- Holds an exoskeleton's two legs to the wearer's pelvis; one a year, worn over clothing.
- Datum: hip axis, midway between the legs.
- Body to fit: 50 mm above the axis it reaches 112 mm forward and 136 back; at 265 mm, 97 and 105.
- A metal block bears on each side: face 56 wide x 70 high, centred 178 mm up, the two faces 285 mm apart there and leaning in 2 degrees towards the top.
- Each block has four M5 screws, 42 x 52 mm apart, in sleeves of 8 mm outside diameter. A plate inside, 82 x 70 mm, takes six 4 mm rivets: two columns 69 mm apart, rows 26 mm apart.
- Three 40 mm straps close the front at heights 113, 159 and 205 mm, on 4 mm rivets.
- Each leg pushes its side with up to 513 N fore and aft, 185 mm below the axis.
- The wearer steps in from the front through at least 120 mm.

The shell must follow one body and spread the push of each leg. I form 4 mm HDPE hot over a model of the wearer, which needs no mould beyond the model itself. The section narrows towards the top and the side flats lean in 2 degrees, so the shell lifts off.

Each flat is 84 mm wide, enough for the inner plate. The screw holes are 8.2 mm, so the sleeves pass through and the screws clamp metal, not plastic. About a block's centre the push gives 513 x (0.185 + 0.178) = 186 N m. Four sleeves alone would press with up to 1,500 N, or 47 MPa, against a yield of about 25. The plate's six 4 mm rivets would share the load, but the worst placed would still put about 37 MPa on its hole. That is about 12 MPa over the yield, and the holes would stretch at this peak. So on each side six M5 screws with washers and nuts take the rivets' places, in 8 mm sleeves like the other four. Their 10 mm washers clear the block by 1.5 mm. I ask the plate's designer to open its six rivet holes from 4.2 to 5.5 mm. With ten sleeves sharing the load, the worst placed presses with 594 N, or 594 / (8 x 4) = 19 MPa, which is under the yield. The joint is still to be tested.

The front opening is 140 mm wide at the top and 146 at the bottom, with rounded corners. Six 4.2 mm holes take the strap rivets.

The model, in build123d:

```python
"""Pelvic shell."""

import functools
import math
from build123d import *

HALF_SPAN = 205  # from the middle plane to the gears' output faces
SIDES = {"left": 1, "right": -1}
SLEEVES = {4: (4.3, 6), 5: (5.3, 8)}  # bore and outside; they take the screws' force through the plastic shells
SLEEVE_PLAY = 0.2
LUG_FACE = 48
CARRIER_HOLES = (60, 44)
HIP_LINK_T = 8
CRANK_START = 83
CRANK = 59
CRANK_ANGLE = 48
LEAN = 2
BLOCK_T = 50
BLOCK_Y = 44
BLOCK_HOLES = (42, 52)
PLATE_SCREWS = (69, 26)  # between columns and between rows; in sleeves, since rivets would stretch their holes
SHELL_T, CORNER_R = 4, 18
SHELLS = {
    "thigh": dict(span=(-150, 55), middle=-67, corners=(28, 41, 60, 46, 42, 42, 54, 50, 55, 43, 31),
                  sides=[(40, 68, 84), (10, 64, 89), (-20, 59, 89), (-48, 55, 83), (-78, 50, 78), (-110, 53, 79), (-135, 56, 87), (-160, 60, 92), (-190, 65, 93), (-220, 68, 86)],
                  top=(90, (-170, 12), (-70, 40), (10, 46)), bottom=(180, (-110, -138), (0, -142), (110, -112)), opening=(-78, 46, 40)),
    "shank": dict(span=(-165, 90), middle=-54, corners=(12, 30, 25, 33, 31, 33, 38, 33, 54, 12),
                  sides=[(30, 51, 70), (0, 43, 60), (-30, 41, 63), (-58, 40, 63), (-90, 40, 64), (-120, 40, 65), (-150, 41, 68), (-180, 44, 68), (-210, 49, 72)],
                  top=(0, (-85, 30), (0, 80), (85, 84)), bottom=(0, (-85, -148), (0, -158), (85, -160)), opening=(-58, 30, 26)),
    "pelvic": dict(span=(50, 265), middle=0, rows=[(50, 112, 136, 42), (120, 106, 122, 42), (190, 101, 111, 42), (265, 97, 105, 42)],
                   top=(0, (-150, 250), (0, 240), (150, 240)), bottom=(0, (-150, 58), (0, 84), (150, 76)), opening=(0, 140, 146)),
}
FULLNESS = 0.6  # weight of the pelvic shell's conic quarters
STRAP_T = 2
TAB_L = 24
LOOP_WIRE = 3
RIVET_HOLE = 4.2
CLOSURES = {
    "Upper pelvic strap": ("pelvic", 205, -54, 54, 134, 0), "Middle pelvic strap": ("pelvic", 159, 54, -54, 138, 0),
    "Lower pelvic strap": ("pelvic", 113, -52, 52, 128, 0),
    "Upper thigh strap": ("thigh", -15, -28, -142, 78, 0), "Lower thigh strap": ("thigh", -88, -24, -142, 69, 0),
    "Upper shank strap": ("shank", 25, -4, -140, 66, 0), "Lower shank strap": ("shank", -92, 0, -140, 52, 0),
}
cache = functools.cache


def polar(r, angle, *z):
    return (r * math.cos(math.radians(angle)), r * math.sin(math.radians(angle)), *z)


def grid_of(across, along, y=0):
    return [(i * across / 2, y + j * along / 2) for j in (-1, 1) for i in (-1, 1)]


def discs(centres, d, plane):
    with BuildSketch(plane) as sketch:
        with Locations(*centres):
            Circle(d / 2)
    return sketch.sketch


def level(z):
    return Plane.XY.offset(z)


SHELL_HOLES = grid_of(*CARRIER_HOLES)
LINK_MIDDLE = LUG_FACE + HIP_LINK_T / 2
UPPER_FRAME = Location((0, CRANK_START + CRANK / math.tan(math.radians(CRANK_ANGLE)), LINK_MIDDLE - CRANK), (-LEAN, 0, 0))
BLOCK_BACK = -HIP_LINK_T / 2 - BLOCK_T
BLOCK_SCREW_HOLES = grid_of(*BLOCK_HOLES, BLOCK_Y)
PLATE_SCREW_HOLES = [(s * PLATE_SCREWS[0] / 2, BLOCK_Y + k * PLATE_SCREWS[1]) for s in (-1, 1) for k in (-1, 0, 1)]


def drive_frame(side, height):
    s = SIDES[side]
    return Location(Plane((0, s * HALF_SPAN, height), x_dir=(-s, 0, 0), z_dir=(0, s, 0)))


def flat_frames(kind):
    """Where a shell's flats lie, in its own frame; they lean, so that it comes off the plaster model. A limb shell is the left one."""
    if kind == "pelvic":
        return [drive_frame(side, 0) * UPPER_FRAME * Pos(0, 0, BLOCK_BACK) for side in SIDES]
    return [Rot(-LEAN, 0, 0) * Location(Plane((0, 0, 0), x_dir=(-1, 0, 0), z_dir=(0, 1, 0)))]


def quarter(start, corner, end, wall):
    """A spline through points of a conic from start to end within the corner, run clockwise, and moved out by the wall."""
    points = []
    for t in (k / 8 for k in range(9)):
        shares = (1 - t) ** 2, 2 * FULLNESS * t * (1 - t), t * t
        way = (corner - start) * FULLNESS * (1 - t) ** 2 + (end - start) * t * (1 - t) + (end - corner) * FULLNESS * t * t
        points.append((start * shares[0] + corner * shares[1] + end * shares[2]) / sum(shares) + Vector(-way.Y, way.X).normalized() * wall)
    return Edge.make_spline(points, [(corner - start) * 2 * FULLNESS, (end - corner) * 2 * FULLNESS], parameters=[k / 8 for k in range(9)], scale=False)


def girth(row, wall):
    """The section of the pelvic shell at one row."""
    z, front, rear, flat = row
    face = Plane(flat_frames("pelvic")[0]).offset(-SHELL_T)
    y = face.origin.Y - (z - face.origin.Z) * face.z_dir.Z / face.z_dir.Y
    at = lambda *p: Vector(*p, z)
    ahead = [quarter(at(flat, y), at(front, y), at(front, 0), wall), quarter(at(front, 0), at(front, -y), at(flat, -y), wall)]
    behind = [quarter(at(-flat, -y), at(-rear, -y), at(-rear, 0), wall), quarter(at(-rear, 0), at(-rear, y), at(-flat, y), wall)]
    return Face(Wire([*ahead, Edge.make_line(ahead[1] @ 1, behind[0] @ 0), *behind, Edge.make_line(behind[1] @ 1, ahead[0] @ 0)]))


def cuff_sides(kind, wall=0):
    """The planes of a cuff's model, clockwise from its flat, with z outward."""
    (low, high), planes = SHELLS[kind]["span"], [Plane(flat_frames(kind)[0]).offset(wall - SHELL_T)]
    for heading, lower, upper in SHELLS[kind]["sides"]:
        out = Vector(polar(1, heading))
        planes.append(Plane(shell_centre(kind, low) + out * lower, z_dir=out * (high - low) - Vector(0, 0, upper - lower)).offset(wall))
    return planes


@cache
def limb_model(kind, wall=0):
    """The plaster model of the limb, or with a wall the outside of the shell on it."""
    shell = SHELLS[kind]
    with BuildPart() as model:
        if kind == "pelvic":
            loft([girth(row, wall) for row in shell["rows"]])
            return model.part
        (low, high), sides = shell["span"], cuff_sides(kind, wall)
        extrude(discs([(0, shell["middle"])], 300, level(low)), high - low)
        for side in sides:
            split(bisect_by=side, keep=Keep.BOTTOM)
        for radius, *pair in zip(shell["corners"], sides, sides[1:] + sides[:1]):
            fillet(min(model.edges(), key=lambda e: sum(abs(side.to_local_coords(e.center()).Z) for side in pair)), radius + wall)
    return model.part


def rim_circle(rim):
    """Heading of the side view, and centre and radius of the trim line in it."""
    arc = Edge.make_three_point_arc(*rim[1:])
    return rim[0], arc.arc_center, arc.radius


def rim_height(rim, x, y):
    heading, centre, radius = rim_circle(rim)
    along = Vector(x, y).dot(Vector(polar(1, heading))) - centre.X
    return centre.Y + math.copysign(math.sqrt(radius**2 - along**2), rim[2][1] - centre.Y)


def beyond_rim(rim, way):
    with BuildSketch(Plane.XZ.rotated((0, 0, rim[0]))) as waste:
        with BuildLine():
            ThreePointArc(*rim[1:])
            Polyline(rim[3], (rim[3][0], rim[2][1] + way * 100), (rim[1][0], rim[2][1] + way * 100), rim[1])
        make_face()
    return waste.sketch


def shell_centre(kind, z):
    return Vector(0, SHELLS[kind]["middle"], z)


def on_shell(kind, z, heading, shift=0):
    """Point and normal of the outside, seen from the middle at that heading, or along a line shifted to its left."""
    way = Vector(polar(1, heading))
    start = shell_centre(kind, z) + Vector(-way.Y, way.X) * shift
    return max(limb_model(kind, SHELL_T).find_intersection_points(Axis(start, way)), key=lambda hit: hit[0].dot(way))


def opening_plane(kind):
    way = Vector(polar(1, SHELLS[kind]["opening"][0]))
    return Plane(shell_centre(kind, 0), x_dir=(-way.Y, way.X, 0), z_dir=way)


@cache
def opening_outline(kind):
    """The gap that the wearer steps in through, which rounds the shell's four corners."""
    shell, sweep_angle = SHELLS[kind], 70
    heading, widths = shell["opening"][0], shell["opening"][1:]
    with BuildSketch(opening_plane(kind)) as sketch:
        with BuildLine():
            ends = []
            for s in (-1, 1):
                corners = []
                for rim, width, way in ((shell["top"], widths[0], 1), (shell["bottom"], widths[1], -1)):
                    point, _ = on_shell(kind, rim[2][1] - way * 20, heading, s * (width / 2 + CORNER_R / 2))
                    corners.append(Vector(s * width / 2, round(rim_height(rim, point.X, point.Y)) - way * CORNER_R * 0.8))
                Line(*corners)
                for corner, other, way in ((*corners, 1), (*corners[::-1], -1)):
                    arc = JernArc(corner, (corner - other).normalized(), CORNER_R, -s * way * sweep_angle)
                    ends.append(Line(arc @ 1, ((arc @ 1).X, shell["span"][way > 0] + way * 5)) @ 1)
            Line(ends[0], ends[2])
            Line(ends[1], ends[3])
        make_face()
    return sketch.sketch


@cache
def closure(name):
    """Frames of a closure's tab, loop and strap on the left or the pelvic shell: x runs along the webbing, y away from the shell."""
    kind, z, tab_heading, strap_heading, _, tilt = CLOSURES[name]
    (tab, tab_normal), strap_z = on_shell(kind, z, tab_heading), z
    for _ in range(5):  # the webbing lies flat at both rivets
        strap, strap_normal = on_shell(kind, strap_z, strap_heading)
        across = tab_normal.cross(strap_normal).normalized()
        strap_z -= (strap - tab).dot(across) / across.Z
    tab_frame = Location(Plane(tab, x_dir=across.cross(tab_normal), z_dir=-across))
    strap_frame = Location(Plane(strap, x_dir=strap_normal.cross(across), z_dir=across))
    return tab_frame, tab_frame * Location((TAB_L, STRAP_T + LOOP_WIRE / 2, 0), (0, 0, -tilt)), strap_frame


def shell_holes(kind):
    """Each hole's place on the outside, z outward, and its diameter."""
    screws, size = (BLOCK_SCREW_HOLES + PLATE_SCREW_HOLES, 5) if kind == "pelvic" else (SHELL_HOLES, 4)
    on_flat = [(p, SLEEVES[size][1] + SLEEVE_PLAY) for p in screws]
    holes = [(frame * Pos(*p), d) for frame in flat_frames(kind) for p, d in on_flat]
    return holes + [(closure(name)[k] * Rot(-90, 0, 0), RIVET_HOLE) for name in CLOSURES if CLOSURES[name][0] == kind for k in (0, 2)]


def shell_trimmings(kind):
    """What lies beyond the rims and in the opening."""
    with BuildPart() as waste:
        for rim, way in (("top", 1), ("bottom", -1)):
            extrude(beyond_rim(SHELLS[kind][rim], way), 300, both=True)
        extrude(opening_outline(kind), 200, dir=opening_plane(kind).z_dir)
    return waste.part


@cache
def cuff_skin(kind):
    """The inside of a cuff, within its trim line."""
    return Shell(limb_model(kind).faces().sort_by(Axis.Z)[1:-1]).cut(shell_trimmings(kind))


@cache
def make_shell(kind, side="left"):
    with BuildPart() as piece:
        if side == "right":
            add(mirror(make_shell(kind), Plane.XZ, mode=Mode.PRIVATE))
            return piece.part
        if kind == "pelvic":
            add(limb_model(kind, SHELL_T))
            add(shell_trimmings(kind), mode=Mode.SUBTRACT)
            add(limb_model(kind), mode=Mode.SUBTRACT)
        else:
            add(Solid.thicken(cuff_skin(kind), SHELL_T))
        for place, d in shell_holes(kind):
            extrude(discs([(0, 0)], d, Plane(place)), 2 * SHELL_T, both=True, mode=Mode.SUBTRACT)
    return piece.part


result = make_shell('pelvic')
```
